- Links the piston of a small air damper to the arm of a prosthetic knee.
- Datum: the axis of the arm's 4 mm pin. A bush, 4 x 5.5 x 6 mm, runs on it in the rod.
- The arm's fork is 8 mm wide, with its floor 6.5 mm from the pin.
- The piston's top face is 52 mm from the pin. Its crown is 2 mm thick with a 4.1 mm hole, open to a deep cup below.
- Between them the cylinder head guides and seals the rod in a 6 mm bush and an O-ring. At the bottom of the stroke the head comes within 7 mm of the pin.
- Pull: 402 N in fast walking. Stroke 35 mm, three million times.
- The joint to the piston must not leak. Sweat. 2,000 a year.

The head must slide onto the rod, and an eye is wider than the 6 mm guide. So the eye is part of the rod, and the piston end is the one that comes apart.

The rod is 42CrMo4, turned, ground to 5.94 mm and hard chromed for the seal. The eye is a ball of 5 mm radius, which clears the fork's floor by 1.5 mm and the head by 2 mm at the bottom of the stroke. Flats 7.6 mm apart leave 0.2 mm on each side in the fork, and a 5.5 mm hole takes the bush.

At the far end a shoulder meets the piston, and an M4 spigot 6 mm long passes its 2 mm crown and takes a nut. Sealing compound on the spigot stops leaks and locks the nut. The weakest place is the thread relief, 3 mm across: 402 N on 7.1 mm² is 57 MPa, low enough for three million pulls.

The part in FreeCAD (millimetres):

```python
"""Piston rod. Origin in the eye."""

import math
import FreeCAD as App
import Part
from FreeCAD import Vector

KNEE = (15, 155)
CRANK = (26, 3)  # the rod pin, from the knee axis
FOOT = (2.5, 48)  # the cylinder's pivot
LEAD = 0.3  # lead-in of bores and shafts
RUNNING = 0.06
THREAD_LEAD = 0.7
FORK_HALF = 4
ROD_BUSH_D = 5.5
ROD_D = 6
ROD_EYE_R, ROD_EYE_WIDTH = 5, 7.6
ROD_THREAD, ROD_PITCH, ROD_SPIGOT, ROD_NECK = 4, 0.7, 6, (3, 1.2)
PISTON_TOP = 64.5

ROD_PIN_AT = (KNEE[0] + CRANK[0], KNEE[1] + CRANK[1])
CYLINDER_LENGTH = math.dist(FOOT, ROD_PIN_AT)
ROD_LENGTH = CYLINDER_LENGTH - PISTON_TOP

rod_r = (ROD_D - RUNNING) / 2
thread_r = ROD_THREAD / 2
thread_lead = THREAD_LEAD * ROD_PITCH
neck_r = ROD_NECK[0] / 2
neck_end = -ROD_LENGTH - ROD_NECK[1]
tip = -ROD_LENGTH - ROD_SPIGOT

profile = Part.makePolygon([
    Vector(0, 0, 0),
    Vector(rod_r, 0, 0),
    Vector(rod_r, 0, -ROD_LENGTH + LEAD),
    Vector(rod_r - LEAD, 0, -ROD_LENGTH),
    Vector(neck_r, 0, -ROD_LENGTH),  # thread relief
    Vector(neck_r, 0, neck_end),
    Vector(thread_r, 0, neck_end),
    Vector(thread_r, 0, tip + thread_lead),
    Vector(thread_r - thread_lead, 0, tip),
    Vector(0, 0, tip),
    Vector(0, 0, 0),
])
shaft = Part.Face(profile).revolve(Vector(0, 0, 0), Vector(0, 0, 1), 360)

rod = Part.makeSphere(ROD_EYE_R).fuse(shaft).removeSplitter()
rod = rod.common(Part.makeBox(
    3 * ROD_EYE_R, ROD_EYE_WIDTH, 3 * ROD_LENGTH,
    Vector(-1.5 * ROD_EYE_R, -ROD_EYE_WIDTH / 2, -1.5 * ROD_LENGTH),
))
rod = rod.cut(Part.makeCylinder(
    ROD_BUSH_D / 2, 3 * FORK_HALF, Vector(0, -1.5 * FORK_HALF, 0), Vector(0, 1, 0)
))

result = rod
Part.show(result)
```
